- Job: join a robot's foot to its ankle, and take the pull of two rods that tilt the foot.
- Datum: the crossing of the ankle's pitch and roll axes; X forward, Y left, Z up.
- Foot plate: top at Z = −49; four M6 screws from below at X = −28 and 12, Y = ±13. Two ribs on it, 12 mm high, run beside this piece from Y = ±20.5 to ±27.5.
- Ankle cross: 31.8 mm long in X. Its two 8 mm roll pins turn in flanged bushes, 10 mm outside, flange 1 mm, which this piece holds. The pins go in from front and rear; their heads are 13 mm across.
- Rod balls: centres at (−52, ±41.5, −5), 17 mm wide along Y, each held by an M8 screw. The rods' eyes tilt.
- Shank fork: tines from Y = ±12.6 to ±20, 13 mm radius about the pitch axis. The foot rolls ±25° under it, and pitches 40° toes up and 50° toes down.
- Load: 3.3 kN from each rod, pushing or pulling, nearly along the shank, so that it leans fore and aft on this piece as the foot pitches.
- Dust and knocks. 200 a year.

Five interfaces sit close together here, and one milled block keeps them true to each other. I use 7075-T6, anodised, on a base 10 mm thick that takes the M6 threads.

Two lugs, 8.5 mm thick, stand 34 mm apart. That fits the cross, two bush flanges and 0.1 mm of play at each end. They are 17 mm wide, so that at 25° of roll their upper corners still clear the fork by 1.3 mm.

The rods pull on round bosses of 18 mm diameter. Ball centre to root is 21.5 mm, so 3.3 kN gives 71 N m. With the M8 thread taken out, that is 129 MPa. The last 2 mm of each boss step down to 15 mm to let the rod's eye tilt.

A web joins the two posts, and a rib ties it to the rear lug. Both stop at Z = −8, because the rear pin's head passes above them with 1.5 mm to spare.

The part in OpenSCAD (millimetres):

```openscad
// Ankle block. A web joins the two posts that the rods pull on, and a rib ties it to the rear lug; both stop under the way of the rear roll pin.

$fn = 96;
eps = 0.5;

ANKLE_HEIGHT = 62;
SOLE_TOP = 5 - ANKLE_HEIGHT;
POINT = 0.18;
LEAD_IN = 0.3;

ANKLE_LEVER = [-52, -5];
ROD_Y = 41.5;

ROLL_PIN = 8;
LUG_X = [17, 25.5];
BALL_HALF = 8.5;
FOOT_TOP = SOLE_TOP + 8;
HEEL_WEB = -8;
HEEL_ROOT = 6.2;
BLOCK_SCREWS = [for (x = [-28, 12], y = [-13, 13]) [x, y]];

heel = ROD_Y - BALL_HALF;
base = FOOT_TOP + 10;
x = ANKLE_LEVER[0];
z = ANKLE_LEVER[1];
lug = 8.5;
r = 9;
half_width = 20;
post_in = 7.5;  // inner face of each post

// A reamed hole with a lead-in, going up from the origin.
module ream(d, depth) {
    rotate_extrude()
        polygon([
            [0, -eps], [d / 2 + LEAD_IN, -eps], [d / 2 + LEAD_IN, 0],
            [d / 2, LEAD_IN], [d / 2, depth + eps], [0, depth + eps]
        ]);
}

// A blind thread for a screw that goes in by grip: tap and drill each run on by a pitch and a half or more.
module tap(m, pitch, grip) {
    run_out = ceil(16 * pitch) / 10;
    thread = grip + run_out;
    depth = grip + 2 * run_out;
    core = (m - pitch) / 2;
    rotate_extrude()
        polygon([
            [0, -eps], [m / 2, -eps], [m / 2, thread], [core, thread],
            [core, depth], [0, depth + 2 * POINT * core]
        ]);
}

// The web between the posts, with the rib to the rear lug.
module web_outline() {
    offset(r = -HEEL_ROOT) offset(delta = HEEL_ROOT) {
        translate([x - r, -half_width]) square([2 * r, 2 * half_width]);
        translate([x, -lug]) square([-LUG_X[0] - x, 2 * lug]);
    }
}

module ankle() {
    translate([x - r, -half_width, FOOT_TOP])
        cube([LUG_X[1] - x + r, 2 * half_width, base - FOOT_TOP]);
    translate([0, 0, FOOT_TOP])
        linear_extrude(HEEL_WEB - FOOT_TOP) web_outline();

    for (way = [1, -1]) {
        translate([min(way * LUG_X[0], way * LUG_X[1]), -lug, FOOT_TOP])
            cube([LUG_X[1] - LUG_X[0], 2 * lug, lug - FOOT_TOP]);

        translate([x - r, min(way * post_in, way * half_width), HEEL_WEB - 5])
            cube([2 * r, half_width - post_in, z - HEEL_WEB + 5]);
        translate([x, way * (heel - 2), z]) rotate([way * 90, 0, 0])
            cylinder(r = r, h = heel - 2 - post_in);
        // the rod's eye tilts over this step
        translate([x, way * heel, z]) rotate([way * 90, 0, 0])
            cylinder(r = r - 1.5, h = heel - post_in);
    }
}

difference() {
    ankle();

    for (way = [1, -1]) {
        translate([way * LUG_X[1], 0, 0]) rotate([0, -way * 90, 0])
            ream(ROLL_PIN + 2, LUG_X[1] - LUG_X[0]);
        translate([x, way * heel, z]) rotate([way * 90, 0, 0])
            tap(8, 1.25, 13);
    }

    for (p = BLOCK_SCREWS)
        translate([p[0], p[1], FOOT_TOP - eps])
            cylinder(d = 6, h = base - FOOT_TOP + 2 * eps);
}
```
